Three air hoses run to the valve block on a robot's gripper, and each wrist movement tugs at their push-in fittings. Give them an anchor that takes the pull instead.

It mounts on the flat back of the gripper's adapter plate, on two M4 threads 16 mm apart. From the point midway between them, the screw of the hoses' P-clip must sit 68 mm to the side, square to the line of the threads. The clip is held by this one M5 x 8 screw, and its legs are 2.8 mm thick. Its loop holds the hoses 16 mm from the screw, beyond the arm's end. On the other side the rim of the wrist's flange comes within 8.8 mm of one thread's centre. Allow for 30 N from the hoses in any direction. Operators' hands come near it. One per arm, so 1000 a year.

A flat T is enough: a foot along the two M4 screws and one arm out to the clip. It is laser-cut from 6061-T6, and the holes are drilled afterwards for round walls and a clean thread.

The thickness is 5 mm. The clip's screw has 8 - 2.8 = 5.2 mm left, so it fills an M5 thread of that depth and needs no nut. 

Foot and arm are both 14 mm wide, so the foot passes the wrist's flange by 1.8 mm. The arm's root is 61 mm from the clip's screw, and so up to 61 + 16 = 77 mm from the hoses. With 30 N across the flat it sees 30 x 77/(14 x 5²/6) = 40 MPa, far below yield.

All ends are full rounds, which leaves no corner for a hand or a hose. The M4 holes are 4.5 mm. Tumbling takes off the burrs, and the arm is anodised black.

The model, in FreeCAD:

```python
"""Hose arm."""

import FreeCAD as App
import Part
from FreeCAD import Vector

CLEARANCE = {3: 3.4, 4: 4.5, 5: 5.5, 6: 6.6, 8: 9}
HOSE_ARM, HOSE_ARM_REACH, HOSE_ARM_HOLES = (14, 5), 68, [(0, -8), (0, 8)]  # it takes the hoses' pull off the valve's cartridges


def drill(shape, z, points, d, depth):
    """Holes that go down from a height."""
    return shape.cut([Part.makeCylinder(d / 2, depth, Vector(x, y, z), Vector(0, 0, -1)) for x, y in points])


def line(a, b):
    return Part.LineSegment(Vector(*a), Vector(*b)).toShape()


def arc(a, b, c):
    return Part.Arc(Vector(*a), Vector(*b), Vector(*c)).toShape()


(wide, thick), tip = HOSE_ARM, (-HOSE_ARM_REACH, 0)
r = wide / 2
low, high = HOSE_ARM_HOLES[0][1], HOSE_ARM_HOLES[1][1]
outline = Part.Wire([
    arc((tip[0], r), (tip[0] - r, 0), (tip[0], -r)),
    line((tip[0], -r), (-r, -r)),
    line((-r, -r), (-r, low)),
    arc((-r, low), (0, low - r), (r, low)),
    line((r, low), (r, high)),
    arc((r, high), (0, high + r), (-r, high)),
    line((-r, high), (-r, r)),
    line((-r, r), (tip[0], r)),
])
arm = Part.Face(outline).extrude(Vector(0, 0, thick))
arm = drill(arm, thick, HOSE_ARM_HOLES, CLEARANCE[4], thick)
arm = drill(arm, thick, [tip], 5, thick)

result = arm
Part.show(result)
```
